In the port hull of a small electric boat, a battery pack of 330 x 175 x 220 mm and 14 kg, its upright edges rounded to 10 mm, needs a floor between two plywood bulkheads, 495 mm apart face to face and 9 mm thick. Measure forward from the aft bulkhead's face and outward from the boat's centreline. Each bulkhead has a window with a level sill, open from 255 to 530 mm aft and from 240 to 360 mm forward; a foam block stands 14 mm behind the aft one. The pack's middle is at 213 forward, 315 out. Its two hold-down straps take M5 screws 187 mm before and behind that point, 30 mm to either side. The hull's skin lies at 219 mm inboard; outboard it closes in to 430 mm at 423 forward and to 390 at the fore bulkhead. Slamming reaches 3 g, bilge water may splash up, and 24 are built a year.

The floor has to carry the pack, keep it from sliding and drain. I rout it from 12 mm birch plywood with weatherproof glue, which glues to the bulkheads and takes threaded inserts. Birch rots when it stays wet, so all faces and cut edges are sealed with epoxy after routing.

A 62 mm wide tongue at each end passes through the window and lies on the sill, 12 mm beyond the bulkhead, so the weight doesn't hang on glue. Round reliefs beside the tongues let the square shoulders seat although the cutter is round.

A pocket 3 mm deep, 0.2 mm larger than the pack on each side, stops it from sliding. A 270 x 115 mm window in the pocket drains it and leaves a 30 mm ledge all round.

Beside the window 85 mm of width remains. Taken as 9 mm thick throughout, it sees 11.6 N·m / 1,150 mm³ = 10 MPa at rest and 30 MPa at 3 g. Birch plywood breaks at about 40 MPa along its face grain and at little over 30 MPa across it, so the sheet must be birch, with its face grain running fore and aft. Even so the floor as drawn is too weak: damp takes about a quarter of that strength, which leaves nothing over the 30 MPa. The window must be narrowed from 115 to 60 mm, which still drains the pocket; with 140 mm of width the floor sees 11.6 N·m / 1,890 mm³ = 6 MPa at rest and 18 MPa at 3 g. The outer fore corner is cut back to 380 mm for the narrowing hull. Four 7.5 mm holes take the straps' inserts.

The part in FreeCAD (millimetres):

```python
"""Port floor.

x = 0 is the boat's transom and the bows point to -x, so the aft bulkhead's face is at x = -652; port is -y, and the floor's underside is z = 0.
"""

import FreeCAD as App
import Part
from FreeCAD import Vector

SIDES = (-1, 1)  # port, starboard
STATION_0, STATION_STEP = 20, 168
PLY = 9
FLOOR_PLY = 12
ROUTED_R = 15
BULKHEAD_STATIONS = (4, 7)
RELIEF_R = 6
FLOOR_Y = (220, 420)
FLOOR_NOSE = (-1075, 380)
TONGUE_Y = (272, 334)
FLOOR_POCKET = 3
TONGUE_OUT = 12
BATTERY, BATTERY_AT, BATTERY_PLAY, FLOOR_WINDOW = (330, 175, 220), (-865, 315), 0.2, (270, 115)  # the pocket is routed to the measured pack
STRAP_T = 2
STRAP_FOOT = 30
STRAP_Y = 30
STRAP_PLAY = 2
WOOD_INSERT = (10, 10, 7.5)  # over its thread, length, pilot hole


def line(*points):
    """Straight edges through points (x, y)."""
    return Part.makePolygon([Vector(x, y, 0) for x, y in points]).Edges


def arc(*points):
    """An arc through three points (x, y)."""
    return [Part.Arc(*[Vector(x, y, 0) for x, y in points]).toShape()]


def rounded_box(length, width, r, z0, z1):
    """An upright box with rounded corners, centred on the battery."""
    corner = Vector(BATTERY_AT[0] - length / 2, BATTERY_AT[1] - width / 2, z0)
    box = Part.makeBox(length, width, z1 - z0, corner)
    return box.makeFillet(r, [e for e in box.Edges if e.BoundBox.ZLength > (z1 - z0) / 2])


BULKHEAD_X = [STATION_0 - k * STATION_STEP for k in BULKHEAD_STATIONS]  # their forward faces
STRAP_SPAN = BATTERY[0] / 2 + STRAP_PLAY + STRAP_T  # from the strap's middle to the outside of each leg
STRAP_HOLES = [(side * (STRAP_SPAN + STRAP_FOOT * 0.6), 0) for side in SIDES]
INSERT_HOLES = [(BATTERY_AT[0] + x, BATTERY_AT[1] + side * STRAP_Y) for side in SIDES for x, _ in STRAP_HOLES]
side = -1

aft, fore = BULKHEAD_X[0], BULKHEAD_X[1] + PLY
relief, tip = RELIEF_R, PLY + TONGUE_OUT
low, high = TONGUE_Y

# outline with a tongue at each end and a round relief beside each tongue's root
edges = line((fore, low - 2 * relief), (fore, FLOOR_Y[0]), (aft, FLOOR_Y[0]), (aft, low - 2 * relief))
edges += arc((aft, low - 2 * relief), (aft - relief, low - relief), (aft, low))
edges += line((aft, low), (aft + tip, low), (aft + tip, high), (aft, high))
edges += arc((aft, high), (aft - relief, high + relief), (aft, high + 2 * relief))
edges += line((aft, high + 2 * relief), (aft, FLOOR_Y[1]), (FLOOR_NOSE[0], FLOOR_Y[1]), (fore, FLOOR_NOSE[1]), (fore, high + 2 * relief))
edges += arc((fore, high + 2 * relief), (fore + relief, high + relief), (fore, high))
edges += line((fore, high), (fore - tip, high), (fore - tip, low), (fore, low))
edges += arc((fore, low), (fore + relief, low - relief), (fore, low - 2 * relief))
floor = Part.Face(Part.Wire(edges)).extrude(Vector(0, 0, FLOOR_PLY))

# battery window and pocket
floor = floor.cut(rounded_box(*FLOOR_WINDOW, ROUTED_R, -1, FLOOR_PLY + 1))
floor = floor.cut(rounded_box(BATTERY[0] + 2 * BATTERY_PLAY, BATTERY[1] + 2 * BATTERY_PLAY, 8, FLOOR_PLY - FLOOR_POCKET, FLOOR_PLY + 1))

# pilot holes of the strap's inserts
for x, y in INSERT_HOLES:
    floor = floor.cut(Part.makeCylinder(WOOD_INSERT[2] / 2, FLOOR_PLY + 2, Vector(x, y, -1)))

if side < 0:
    floor = floor.mirror(Vector(0, 0, 0), Vector(0, 1, 0))

result = floor
Part.show(result)
```
